A bent steel handle on a gym machine needs a soft, non-slip cover over its whole visible length.

- The handle is a 25 mm round tube. Measured between corner points from the centre line of the arm that carries it, it runs 172 mm outward, turns 90°, runs 182 mm, turns 67° and runs 328 mm to its end. Both bends have a 50 mm radius on the centre line.
- The cover starts 34 mm from the arm's centre line and ends flush with the tube.
- A metal collar at the start and a metal cap at the end each slip 13 mm over the cover and are glued on. They will be bored to suit it.
- The hand should feel 30 to 35 mm across.
- A user may hang on it with 670 N. It meets sweat and cleaning agents every day.
- Output: 300 a year.

The cover has to follow two bends, yet at 300 a year a mould of that shape would be hard to pay for. I use a straight length of extruded rubber tube, which takes the handle's shape as it is pushed on.

The bore is 25 mm, the same as the handle, and the cover is glued so that it can't creep or turn under a hanging user. The outside is 32 mm, inside the range that suits a hand. That leaves a 3.5 mm wall, soft to hold and thin enough to go round the 50 mm bends.

Along the centre line the piece is about 618 mm long. Both ends are cut square. The collar and the cap cover them, so small errors in length and a rough cut don't show, and fingers can't peel the edge.

CAD program (FreeCAD, mm):

```python
"""Left grip."""

import math

import FreeCAD as App
import Part
from FreeCAD import Vector

HANDLE_D = 25
HANDLE_BEND = 50
HANDLE_CORNERS = [(172, 0, 0), (172, 24, -180), (156, -258, -346)]  # outward, up and forward from the arm's axis
GRIP_D = 32
GRIP_START = 34


def handle_line(side, start):
    return [Vector(side * x, y, z) for x, y, z in [(start, 0, 0), *HANDLE_CORNERS]]


def rounded_wire(points, radius):
    """Wire through the points, with an arc of the given radius at each inner corner."""
    edges = []
    last = points[0]
    for before, corner, after in zip(points, points[1:], points[2:]):
        back = (before - corner).normalize()
        ahead = (after - corner).normalize()
        half = back.getAngle(ahead) / 2
        setback = radius / math.tan(half)
        arc_start = corner + back * setback
        arc_mid = corner + (back + ahead).normalize() * (radius / math.sin(half) - radius)
        arc_end = corner + ahead * setback
        edges.append(Part.makeLine(last, arc_start))
        edges.append(Part.Arc(arc_start, arc_mid, arc_end).toShape())
        last = arc_end
    edges.append(Part.makeLine(last, points[-1]))
    return Part.Wire(edges)


side = -1
start = GRIP_START
outside = GRIP_D
bore = HANDLE_D

path = rounded_wire(handle_line(side, start), HANDLE_BEND)


def rod(diameter):
    """Solid round bar along the path."""
    profile = Part.Wire(Part.makeCircle(diameter / 2, Vector(side * start, 0, 0), Vector(1, 0, 0)))
    return path.makePipeShell([profile], True, False)


result = rod(outside).cut(rod(bore))
Part.show(result)
```
